Every track unit has six wheels that turn on fixed shafts, each on two plain bearings: twelve a unit, 3,600 a year. One design should serve them all.

Measure from the wheel's middle plane. The shaft's journal is 34.85 in diameter. The wheel's bore is 42 and ends at a flat floor 45 out. An oil sump fills the wheel up to 13 out, so begin beyond that. A fixed hub, 45 in diameter, faces the bearing at 48.3 and takes side thrust. A seal ring with a bore of 50 turns round that gap.

The worst wheel carries 66 kN in steady reverse travel and 104 kN in a shock, half on each bearing, at about 25 rpm. It runs in oil, behind seals. A press fit closes the bore by about 0.06.

Slow turning under heavy load and shock, in oil, suits a plain bush of phosphor bronze. Seat and bore are turned in one chucking from drawn tube, so they run true to each other.

It reaches from 15 to 48 and bears on 32.5 mm. That is 33,000 / (35 x 32.5) = 29 MPa in steady travel and 46 MPa in the shock.

The seat is 42.07, a press fit of 0.07 in the wheel, with a slim taper at its leading end. The bore is made 35.00; once pressed in, it leaves 0.09 of play for oil.

A flange 3 mm thick rests on the wheel's floor and takes the thrust, with 0.3 left to the hub. At 49 across it passes inside the seal ring.

The model, in CadQuery:

```python
"""Bronze bush."""

import cadquery as cq

JOURNAL_D = 35
WHEEL_BORE, BRONZE_PRESS, BRONZE_FROM, BRONZE_FLANGE, BRONZE_FLANGE_T = 42, 0.07, 15, 49, 3
CAVITY_FLOOR = 45

# The half section (radius, z)
BRONZE_OUTSIDE = [((WHEEL_BORE + BRONZE_PRESS) / 2 - 0.5, BRONZE_FROM), ((WHEEL_BORE + BRONZE_PRESS) / 2, BRONZE_FROM + 1.5),
                  ((WHEEL_BORE + BRONZE_PRESS) / 2, CAVITY_FLOOR),
                  (BRONZE_FLANGE / 2, CAVITY_FLOOR), (BRONZE_FLANGE / 2, CAVITY_FLOOR + BRONZE_FLANGE_T)]
BRONZE_INSIDE = [(JOURNAL_D / 2 + 0.5, CAVITY_FLOOR + BRONZE_FLANGE_T), (JOURNAL_D / 2, CAVITY_FLOOR + BRONZE_FLANGE_T - 0.5), (JOURNAL_D / 2, BRONZE_FROM)]

result = (
    cq.Workplane("XZ")
    .polyline(BRONZE_OUTSIDE + BRONZE_INSIDE)
    .close()
    .revolve(360, (0, 0, 0), (0, 1, 0))
)
```
